After a breaker pole is calibrated, its live setting screw lies at the bottom of an open hole in the case. This part closes the hole for good.

Heights are from the top of the screw.
- Screw: M3, with a socket 1.6 mm in diameter and 2 mm deep.
- Hole: 3.4 mm in diameter, through one wall up to 0.8 mm and another from 8.8 to 9.85 mm, open between.
- A shutter slides across the hole's mouth at 10 mm, in a channel whose floor is at 9.85 mm. It must never catch on this part, even if a screw is set about 0.3 mm high.
- The part goes in from above by a straight push, without turning the screw. It must stay in with the breaker in any position.
- It must insulate at 400 V and not feed a flame.
- It is never removed.
- 900,000 a year.

A cap at the mouth would stand in the shutter's way, so the plug sits down in the hole and holds on to the screw itself. It is moulded in PA6 V0, which insulates, resists flame and is tough enough for ribs that are squashed on fitting.

- **Peg:** 1.5 mm in diameter and 1.8 mm long, so it does not reach the socket's floor. Three small ribs bring it to 1.8 mm across. They crush in the 1.6 mm socket and grip by a straight push, and they take up the tolerance of the socket.
- **Body:** 3.2 mm in diameter at the shoulder, with 0.1 mm of play all round in the hole, so that only the peg has to line up. It passes through both walls and so closes both openings.
- **Length:** 9.5 mm, which ends 0.35 mm below the shutter's channel and so allows for a screw that is set high.
- **Draft:** the body narrows by 0.6° a side toward its top. The mould parts at the shoulder, the widest place.

The model, in CadQuery:

```python
"""Calibration plug."""

import cadquery as cq

DRAFT = 0.6
PLAY = 0.1
SHUTTER_Y = 86.2
CRUSH = 0.2
RIB_D = 0.6
SET_SCREW_Y = 76.2


def ribbed(d, length):
    """Peg for a hole of size d, with three crush ribs."""
    peg = cq.Workplane("XY").circle((d - PLAY) / 2).extrude(length)
    ribs = (
        cq.Workplane("XY")
        .polarArray((d + CRUSH - RIB_D) / 2, 0, 360, 3)
        .circle(RIB_D / 2)
        .extrude(length)
    )
    return peg.union(ribs)


# Pressed into the calibration screw once that is set; it shuts the hole in the case
result = (
    cq.Workplane("XY")
    .circle(3.2 / 2)
    .extrude(SHUTTER_Y - SET_SCREW_Y - 0.5, taper=DRAFT)
    .union(ribbed(1.6, -1.8))
)
```
